Satellite receivers ride above a drone's hub on upright metal rods, 4 mm thick, and this part joins a rod's plain top end to the flat underside of a receiver. One receiver has a flat base 42 mm across, weighs 33 g and stands on one rod; the other is a 105 mm disc of 85 g that rests on two rods, each 41 mm from its centre. These stand 66 mm apart, so the disc's centre overhangs the line between them by 24 mm. Motor vibration and rain are constant, the compass in the disc rules out magnetic metal, and three per aircraft make 300 a year.

The loads are tiny, under 0.5 N of weight each and about 10 N mm of tilt on each plate from the disc's overhang, so what counts is a square, lasting joint to a thin rod. The plate is turned in one piece from 6061 aluminium bar, which is non-magnetic, and then anodised.

The disc is 32 mm across and 3 mm thick. It gives about 800 mm² for bonding the small receiver and stays hidden under its base. Under the large one it reaches 57 mm from the centre, 4.5 mm past the edge, which is harmless.

A boss below, 8 mm across and 8 mm long, takes the rod. Its hole is 4.1 mm, leaving 0.05 mm all round for adhesive, and twice as deep as the rod is thick, which keeps the plate square. The hole stops at the disc's underside, so the rod has a firm end stop and the bonding face stays whole.

The part in build123d (millimetres):

```python
"""Mast plate. z = 0 at the rod's end."""

from build123d import *

GLUE_GAP = 0.1
ROD_D = 4
MAST_PLATE_D, MAST_PLATE_T, MAST_BOSS_D, MAST_BOSS_H = 32, 3, 8, 8
UP, DOWN = (Align.CENTER, Align.CENTER, Align.MIN), (Align.CENTER, Align.CENTER, Align.MAX)


def under(points, z):
    return [Pos(x, y, z) * Rot(180, 0, 0) for x, y in points]


def drill(places, d, depth):
    with Locations(*places):
        Cylinder(d / 2, depth, align=DOWN, mode=Mode.SUBTRACT)


with BuildPart() as plate:
    Cylinder(MAST_PLATE_D / 2, MAST_PLATE_T, align=UP)
    Cylinder(MAST_BOSS_D / 2, MAST_BOSS_H, align=DOWN)
    drill(under([(0, 0)], -MAST_BOSS_H), ROD_D + GLUE_GAP, MAST_BOSS_H)

result = plate.part
```
